This closes the rear of a slewing cylinder and hangs it on its pin. All sizes are from the pin's centre, along the cylinder.

- Pin: 16 mm, in two flanged bronze bushes of 18 mm outside and 22 mm flange. The faces under the flanges are 34 mm apart.
- Barrel: 40 mm outside, its end face at 13 mm. Inside are a 34 mm seal bore 6 mm deep, an M33 x 1 thread to 28 mm, then a 32 mm bore.
- Liner: 25 mm bore, 30 mm outside, starting at 30.8 mm. It floats, and its end needs centring and sealing.
- Piston: its face comes back to 38 mm.

Two G1/8 ports must face the rear, the only side hoses can reach. One feeds the piston's face. The other feeds the gap round the liner, which leads to the rod side. Pressure reaches 207 bar and the pin's load 10.2 kN, in seawater. Thirty a year.

One piece has to be pin eye, plug and manifold. It is 316, because the eye and ports sit in seawater and the walls between oil ways are thin. The plug is turned; then the eye's faces and ports are milled and the ways drilled in a jig.

The 40 mm head matches the barrel and ends 22 mm behind the pin. Spot faces of 24 mm set the 34 mm width for the bushes. Ahead come an O-ring land, the M33 x 1 thread, a 21 mm neck, and a spigot to 38 mm with its own O-ring in the liner. That ring parts the two sides of the piston.

The ports sit 9.5 mm either side of the axis. Their 3.5 mm ways run at 12 mm, which leaves 1.25 mm of wall both to the 18 mm eye and to the barrel ring's groove. One way opens at the neck, outside the liner. The other meets a slanted hole from a dimple in the spigot's end.

The part in build123d (millimetres):

```python
"""End cap."""

import math
from build123d import *

FIT = 0.06  # running play, taken off the shaft
LEAD = 0.5  # lead-in chamfer
DRILL_POINT = 118
PORT_D = 9.728
PORT_DRILL = 8.8
PORT_THREAD, PORT_DEPTH = 9, 10.5
OIL_WAY = 3.5
GROOVE_DEPTH = 2
GROOVE_W = 3.4
EYE_BORE = 18
ANCHOR_W = 34
ANCHOR_SPOT = 24
BORE = 25
BARREL_D = 40
BARREL_THREAD = 33
BARREL_SEAL = 34
BARREL_MOUTH = 6
LINER_D = 30  # oil reaches the rod side round the liner, which has end play, so that this cap tightens on the barrel alone
CAP_BACK, CAP_FRONT, CAP_PORT_X, CAP_WAY_X = 22, 13, 9.5, 12
PLUG_THREAD = 13
PLUG_NECK = 16
PLUG_STOP = 17.5
PLUG_L = 25
PLUG_NECK_D = 21
BARREL_RING = BARREL_MOUTH - GROOVE_W / 2  # each ring seals beyond the 1.6 long lead-in at the mouth of its bore in barrel or liner, with a land behind it
PLUG_RING = PLUG_STOP + BARREL_RING
DIMPLE_D, DIMPLE_DEPTH = 10, 6  # deep enough for the slanted oil way to pass under the neck with 2.8 of wall
LOW = (Align.CENTER, Align.CENTER, Align.MIN)
SIDES = (-1, 1)


def steps(*lengths):
    """Half section of a turned shape along Z, from lengths (diameter, from, to)."""
    with BuildSketch(Plane.XZ) as sketch:
        for d, start, end in lengths:
            with Locations((0, min(start, end))):
                Rectangle(d / 2, abs(end - start), align=(Align.MIN, Align.MIN))
    return sketch.sketch


def profile(*points):
    """Half section of a turned shape along Z, through points (diameter, z)."""
    with BuildSketch(Plane.XZ) as sketch:
        Polygon(*[(d / 2, z) for d, z in points], align=None)
    return sketch.sketch


def band(inside, outside, middle, width=GROOVE_W):
    """Half section of a groove between two diameters."""
    low, high = middle - width / 2, middle + width / 2
    return profile((inside, low), (outside, low), (outside, high), (inside, high))


def ring_groove(bore, middle):
    """Half section of an O-ring's groove in a shaft that seals in this bore."""
    return band(bore - 2 * GROOVE_DEPTH, bore + 1, middle)


def rims(builder, *spots):
    """The circular edges round Z at spots (diameter, z)."""
    circles = builder.edges().filter_by(GeomType.CIRCLE)
    return [e for e in circles for d, z in spots if abs(2 * e.radius - d) < 1e-3 and (e.arc_center - Vector(0, 0, z)).length < 1e-3]


def point_of(d):
    return d / 2 / math.tan(math.radians(DRILL_POINT / 2))


def drilled(d, depth):
    """A drilled hole with its point, from the origin down."""
    with BuildPart() as hole:
        revolve(profile((0, 0), (0, -depth - point_of(d)), (d, -depth), (d, 0)), Axis.Z)
    return hole.part


def lead_in(d):
    """The chamfer at the mouth of a hole that runs from the origin down."""
    with BuildPart() as mouth:
        revolve(profile((0, -LEAD), (d, -LEAD), (d + 2 * LEAD, 0), (0, 0)), Axis.Z)
    return mouth.part


def port():
    """A G1/8 port to ISO 1179, from the origin down."""
    with BuildPart() as hole:
        revolve(steps((PORT_D, 0, -PORT_THREAD), (PORT_DRILL, 0, -PORT_DEPTH)), Axis.Z)
    return hole.part


def facing(origin, way, x_dir=None):
    """A place at origin whose Z points that way."""
    return Plane(origin=origin, x_dir=x_dir, z_dir=way).location


def outward(x, half, z):
    """The two places at y = -half and y = +half, with Z pointing away from the middle."""
    return [facing((x, s * half, z), (0, s, 0), (1, 0, 0)) for s in SIDES]


def barrel_plug(head, d, neck):
    """The turned plug, from the barrel's end face on z = 0: a head below, and above it the seal, thread, oil neck and the liner's spigot."""
    with BuildPart() as plug:
        revolve(steps((d, -head, 0), (BARREL_SEAL - FIT, 0, BARREL_MOUTH), (BARREL_THREAD, BARREL_MOUTH, PLUG_THREAD), (neck, PLUG_THREAD, PLUG_NECK), (LINER_D, PLUG_NECK, PLUG_STOP), (BORE - FIT, PLUG_STOP, PLUG_L)), Axis.Z)
        revolve(ring_groove(BARREL_SEAL, BARREL_RING), Axis.Z, mode=Mode.SUBTRACT)
        chamfer(rims(plug, (BORE - FIT, PLUG_L), (BARREL_THREAD, PLUG_THREAD)), LEAD)
        chamfer(rims(plug, (d, -head)), 2 * LEAD)
    return plug.part


def cap_ways(front, d, x, lean=0):
    """An end cap's drillings as (start, way, diameter, depth). Two meet and lead behind the piston; the third leads round the liner."""
    floor, slant, lean = PORT_DEPTH - CAP_BACK, math.radians(90 - DRILL_POINT / 2), math.radians(lean)  # the slant is square to the dimple's flank
    flank = (DIMPLE_D / 4, 0, front + PLUG_L - DIMPLE_DEPTH - point_of(DIMPLE_D) / 2)
    reach = round((x - flank[0]) / math.sin(slant))
    return [((x, 0, floor), (0, 0, 1), d, round(flank[2] - reach * math.cos(slant) - floor)),
            (flank, (math.sin(slant), 0, -math.cos(slant)), d, reach),
            ((floor * math.tan(lean) - x, 0, floor), (math.sin(lean), 0, math.cos(lean)), d, front + PLUG_THREAD + LEAD - floor)]


SLEW_WAYS = cap_ways(CAP_FRONT, OIL_WAY, CAP_WAY_X)
d = BARREL_D
front = CAP_FRONT
width = ANCHOR_W
bore = EYE_BORE
spot_face = ANCHOR_SPOT
port_x = CAP_PORT_X
ways = SLEW_WAYS

with BuildPart() as cap:
    with Locations((0, 0, front)):
        add(barrel_plug(CAP_BACK + front, d, PLUG_NECK_D))
    revolve(ring_groove(BORE, front + PLUG_RING), Axis.Z, mode=Mode.SUBTRACT)  # the liner's ring parts the two sides of the piston
    with Locations(*outward(0, width / 2, 0)):
        Cylinder(spot_face / 2, d, align=LOW, mode=Mode.SUBTRACT)
        add(lead_in(bore), mode=Mode.SUBTRACT)
    with Locations(Plane.XZ):
        Hole(bore / 2)
    with Locations(*[facing((s * port_x, 0, -CAP_BACK), (0, 0, -1)) for s in SIDES]):
        add(port(), mode=Mode.SUBTRACT)
    with Locations((0, 0, front + PLUG_L)):
        add(drilled(DIMPLE_D, DIMPLE_DEPTH), mode=Mode.SUBTRACT)
    for start, along, drill, depth in ways:
        with Locations(facing(Vector(start) - Vector(along), -Vector(along))):
            add(drilled(drill, depth + 1), mode=Mode.SUBTRACT)

result = cap.part
```
